A cabinet door has a window of 230 × 275 mm with 15 mm corner radii, in 1.5 mm sheet. Behind it we need a housing that sets the control plate back, so that the stop button is less easily knocked.

Datum: middle of the control plate's front face, which must lie 20 mm behind the door's outer face. The plate is 226 × 271 × 1.5 mm with 13 mm corner radii and comes off from the front by five M6 screws at (±92, ±125) and (0, 125).

Behind the plate stand a controller with its clip, 160 × 100 mm, centred 31.5 above the datum, and stop contacts 38 mm across, centred 77.5 below. The stop is pressed with 30 N. A cable bar with two 16 mm wide feet is later fixed to the back at x ±100, 45.5 below. Dust must not pass round the sides. Yearly need: 600.

The job is a shallow box, open to the front, that joins the door without a gap. I fold it from 1.5 mm DC01, the door's own thickness, so the two weld well. Inside it measures 230 × 275 mm and continues the window's edges. Its flanges are 21.5 mm high overall and end on the back of the door sheet, which puts the plate's face 20 mm deep.

The floor has one opening of 180 × 215 mm. Controller, clip and stop contacts all pass through it, and a rim 25 to 30 mm wide is left. That rim supports the plate all round and gives the cable bar's feet a seat.

Five 8.7 mm holes in the rim take self-clinching M6 nuts, so the plate can be unscrewed from the front alone. Folding leaves each corner with a 3 × 3 mm hole at the floor, beyond the plate's edge, and a 0.2 mm slit above it up to the door. Dust would pass there into the cabinet, so I weld all four shut over their full height of 21.5 mm before the box is painted. The weld stays within the box's outline and 6 mm clear of the plate's rounded corners.

The model, in build123d:

```python
"""Control recess."""

from build123d import *

X, Y, Z = Vector(1, 0, 0), Vector(0, 1, 0), Vector(0, 0, 1)
CUT = Mode.SUBTRACT
CLINCH = {4: (5.4, 7.9, 2), 5: (6.4, 8.7, 2), 6: (8.7, 11, 4), 8: (10.5, 12.7, 5.5)}  # self-clinching nuts: shank, body, height
DECK_Z = 650
SHEET = 1.5
CAB_FRONT = -345
RECESS_W = 230
RECESS_H = 275
RECESS_Z = 609.5
RECESS_DEEP = 20
PANEL_Y = CAB_FRONT + RECESS_DEEP


def at(point, way=Z, x=None):
    """A place at point whose z points along way."""
    return Location(Plane(origin=point, x_dir=x, z_dir=way))


def facing(point, way, x=None):
    """A sketch plane at point whose normal is way."""
    return Plane(origin=point, x_dir=x, z_dir=way)


def corners(w, h):
    return [(sx * w / 2, sy * h / 2) for sx in (-1, 1) for sy in (-1, 1)]


def drill(screws, d, depth, home):
    """Holes under the heads of screws, in the piece that stands at home."""
    with Locations(*[home.inverse() * p for p in screws]):
        Cylinder(d / 2, depth, align=(Align.CENTER, Align.CENTER, Align.MAX), mode=CUT)


def slab(plane, w, h, r, depth, mode=Mode.ADD, centres=((0, 0),)):
    """Rectangles with corners of radius r, extruded."""
    with BuildSketch(plane) as outline:
        with Locations(*centres):
            if r:
                RectangleRounded(w, h, r)
            else:
                Rectangle(w, h)
    extrude(outline.sketch, depth, dir=plane.z_dir, mode=mode)


def fold(plane, path, t, width):
    """Bent sheet: path is one of its faces, the metal lies to its left, the inside radius is t."""
    near = [Vector(p) for p in path]
    ways = [(b - a).normalized() for a, b in zip(near, near[1:])]
    left = [Vector(-w.Y, w.X) for w in ways]
    far = [p + (a + b) * (t / (1 + a.dot(b))) for p, a, b in zip(near, left[:1] + left, left + left[-1:])]
    with BuildSketch(plane) as section:
        Polygon(*near, *far[::-1], align=None)
        for p, q, a, b in zip(near[1:], far[1:], ways, ways[1:]):
            outer, inner = (p, q) if a.cross(b).Z > 0 else (q, p)
            fillet(section.vertices().sort_by_distance(inner)[0], t)
            fillet(section.vertices().sort_by_distance(outer)[0], 2 * t)
    extrude(section.sketch, width, dir=plane.z_dir)


def pan(plane, w, h, t, sides, bottom, top):
    """A tray: its outer face lies on plane, its four flanges rise along the normal.
    Folding leaves each corner open by a square of 2 t at the floor, and by a slit of 0.2 above it; both are drawn welded shut."""
    x, y, z, o = plane.x_dir, plane.y_dir, plane.z_dir, plane.origin
    fold(facing(o + y * (h / 2 - 2 * t), -y, x), [(-w / 2, sides), (-w / 2, 0), (w / 2, 0), (w / 2, sides)], t, h - 4 * t)
    fold(facing(o - x * (w / 2 - 2 * t), x, y), [(-h / 2, bottom), (-h / 2, 0), (h / 2, 0), (h / 2, top)], t, w - 4 * t)
    walls = plane.offset(2 * t)
    slab(walls, t, h, 0, sides - 2 * t, centres=[((t - w) / 2, 0), ((w - t) / 2, 0)])
    for side, high in ((-1, bottom), (1, top)):
        slab(walls, w - 2 * t, t, 0, high - 2 * t, centres=[(0, side * (h - t) / 2)])
    slab(plane, 2 * t, 2 * t, 0, 2 * t, centres=corners(w - 2 * t, h - 2 * t))  # weld metal at the floor's corners


DECK = Pos(0, 0, DECK_Z)
PANEL = DECK * at((0, PANEL_Y, RECESS_Z), -Y, X)
PANEL_SCREWS = [PANEL * Pos(x, y) for x, y in [*corners(184, 250), (0, 125)]]

with BuildPart() as part:
    pan(Plane.XY.offset(-2 * SHEET), RECESS_W + 2 * SHEET, RECESS_H + 2 * SHEET, SHEET, *[RECESS_DEEP + SHEET] * 3)
    slab(Plane.XY.offset(-2 * SHEET), 180, 215, 5, SHEET, CUT)
    drill(PANEL_SCREWS, CLINCH[6][0], 2 * SHEET, PANEL)

result = part.part
```
